A slewing drive needs 1,000 rings a year that a single-thread, right-hand hourglass worm turns at 86:1 while they carry a crane's load on balls. Taking the front face as datum, the worm's axis lies 39 mm back and 240 mm off centre, its waist 61.7 mm over the thread and 44 mm at the root; 40 balls of 22.225 mm run 35 mm back on 342.5 mm around a fixed ring of 339.92 mm, and the housing leaves 218 mm radius and 55.5 mm depth. The front takes a top plate with a 344.92 mm spigot 4 mm long, 18 M16 screws at 20° on 390 mm, one more for a lifting eye and three M6, and a seal with a 4.6 mm thick foot must grip the bore behind the spigot; the teeth see 50 kN turning and 223 kN at rest, the worst ball 34 kN.

Screws and teeth compete for the same rim, so I set one behind the other. A plain collar of 207.2 mm radius takes the M16 threads, 22 mm deep. The teeth follow, 30 mm wide and centred on the worm. The collar lies 0.2 mm under their root circle, so the hob runs out over it.

The teeth are module 5 with a 4.5° helix, close to the worm's lead, and measure 433 mm over the tips, which leaves 1.5 mm to the housing. About five share the load, so at rest each takes some 45 kN on a root 11 mm thick.

The material is 42CrMo4. After turning and hobbing, only the ball groove is hardened and ground; the teeth stay as tempered, which avoids grinding 86 of them. A 4 mm square groove, 6 mm behind the front face, holds the seal's foot clear of the spigot.

The part in CadQuery (millimetres):

```python
"""Toothed outer ring. z runs back from the top plate's front face, so the ring's own front face lies at z = 12."""

import math
import cadquery as cq

PITCH = {5: 0.8, 6: 1, 10: 1.5, 12: 1.75, 16: 2}  # ISO metric coarse threads
DRILL_POINT = 140
CHAMFER = 1
MODULE = 5
TEETH = 86
PRESSURE_ANGLE = 20
SHIFT = -0.4
HELIX = math.radians(4.5)
REFERENCE_R = MODULE * TEETH / 2 / math.cos(HELIX)
TIP_R, ROOT_R = 216.5, REFERENCE_R + (SHIFT - 1.25) * MODULE
ROOT_FILLET = 2.1
RACE_R, RACE_Z = 171.25, 47
BALL_D = 22.225
BALL_PLAY = 0.02
RACE_ARC = 0.52 * BALL_D
PLATE_T = 12
OUTPUT_R = 195
OUTPUT_ANGLES = sorted([*range(10, 360, 20), 260])  # the odd one is tapped for a lifting eye
PLATE_SCREW_ANGLES = (40, 160, 280)
OUTER_BORE, COLLAR_R, TEETH_FRONT, OUTER_BACK = 345, 207.2, 36, 66
OUTPUT_TAP, PLATE_TAP = (16, 22, 25.5), (6, 12, 16)  # thread, its depth, drilled depth
SEAL_FOOT = 4
GROOVE_ROUND = 0.6
INNER_SEAL_Z = 18
WORM_Z = 51


def polar(radius, angle):
    return radius * math.cos(math.radians(angle)), radius * math.sin(math.radians(angle))


def circle_of(radius, angles, z):
    return [(*polar(radius, angle), z) for angle in angles]


def tapped_hole(thread, depth, drilled):
    """What drill and tap take away, up from z = 0."""
    core = (thread - PITCH[thread]) / 2
    point = core / math.tan(math.radians(DRILL_POINT / 2))
    return (
        cq.Workplane("XZ")
        .polyline([(0, 0), (thread / 2, 0), (thread / 2, depth), (core, depth), (core, drilled), (0, drilled + point)])
        .close()
        .revolve(360, (0, 0, 0), (0, 1, 0))
    )


def ball_race():
    """Four arcs, each of which touches the ball at 45 degrees."""
    offset = (RACE_ARC - BALL_D / 2 - BALL_PLAY) / math.sqrt(2)
    corner = math.sqrt(RACE_ARC**2 - offset**2) - offset
    race = cq.Workplane("XZ", origin=(RACE_R, 0, RACE_Z)).moveTo(corner, 0)
    for angle in range(45, 360, 90):
        race = race.threePointArc(polar(BALL_D / 2 + BALL_PLAY, angle), polar(corner, angle + 45))
    return race.close().revolve(360, (-RACE_R, 0, 0), (-RACE_R, 1, 0))


def tooth_angles(radius):
    """Half the angle that a wheel tooth spans at this radius, and its pressure angle there, in radians."""
    normal = math.tan(math.radians(PRESSURE_ANGLE))
    across = math.atan(normal / math.cos(HELIX))
    here = math.acos(REFERENCE_R * math.cos(across) / radius)
    return (math.pi / 2 + 2 * SHIFT * normal) / TEETH + math.tan(across) - across - math.tan(here) + here, here


def tooth_gap():
    """One helical gap, on +x where it crosses the worm's plane."""
    flank = [polar(r, 180 / TEETH - math.degrees(tooth_angles(r)[0])) for r in (ROOT_R, (ROOT_R + TIP_R) / 2, TIP_R + 1)]
    other = [(x, -y) for x, y in flank]
    section = (
        cq.Sketch()
        .arc(*other)
        .segment(other[-1], flank[-1])
        .arc(*flank[::-1])
        .segment(flank[0], other[0])
        .assemble()
        .vertices("<X")
        .fillet(ROOT_FILLET)
    )
    ends = []
    for z in (TEETH_FRONT - 2, OUTER_BACK + 1):
        twist = math.degrees((z - WORM_Z) * math.tan(HELIX) / REFERENCE_R)
        ends.append(section.moved(cq.Location(cq.Vector(0, 0, z), cq.Vector(0, 0, 1), twist)))
    return cq.Workplane("XY").placeSketch(*ends).loft(ruled=True)


def copies(tool, places):
    """The tool at each place of a workplane."""
    return places.eachpoint(lambda place: tool.val().moved(place))


bore_r = OUTER_BORE / 2
ring = (
    cq.Workplane("XZ")
    .moveTo(bore_r + CHAMFER, PLATE_T)
    .lineTo(COLLAR_R - CHAMFER, PLATE_T)
    .lineTo(COLLAR_R, PLATE_T + CHAMFER)
    .lineTo(COLLAR_R, TEETH_FRONT - CHAMFER)
    .tangentArcPoint((CHAMFER, CHAMFER))
    .lineTo(TIP_R - CHAMFER, TEETH_FRONT)
    .lineTo(TIP_R, TEETH_FRONT + CHAMFER)
    .lineTo(TIP_R, OUTER_BACK - CHAMFER)
    .lineTo(TIP_R - CHAMFER, OUTER_BACK)
    .lineTo(bore_r + CHAMFER, OUTER_BACK)
    .lineTo(bore_r, OUTER_BACK - CHAMFER)
    .lineTo(bore_r, PLATE_T + CHAMFER)
    .close()
    .revolve(360, (0, 0, 0), (0, 1, 0))
)
seal_groove = (
    cq.Workplane("XZ")
    .placeSketch(
        cq.Sketch()
        .rect(2 * SEAL_FOOT, SEAL_FOOT)
        .vertices()
        .fillet(GROOVE_ROUND)
        .moved(cq.Location(cq.Vector(bore_r, INNER_SEAL_Z + SEAL_FOOT / 2, 0)))
    )
    .revolve(360, (0, 0, 0), (0, 1, 0))
)
ring = ring.cut(ball_race()).cut(seal_groove)

output_holes = cq.Workplane("XY").pushPoints(circle_of(OUTPUT_R, OUTPUT_ANGLES, PLATE_T))
plate_holes = cq.Workplane("XY").pushPoints(circle_of(OUTPUT_R, PLATE_SCREW_ANGLES, PLATE_T))
ring = ring.cut(copies(tapped_hole(*OUTPUT_TAP), output_holes))
ring = ring.cut(copies(tapped_hole(*PLATE_TAP), plate_holes))
ring = ring.cut(copies(tooth_gap(), cq.Workplane("XY").polarArray(0, 0, 360, TEETH)))

result = ring
```
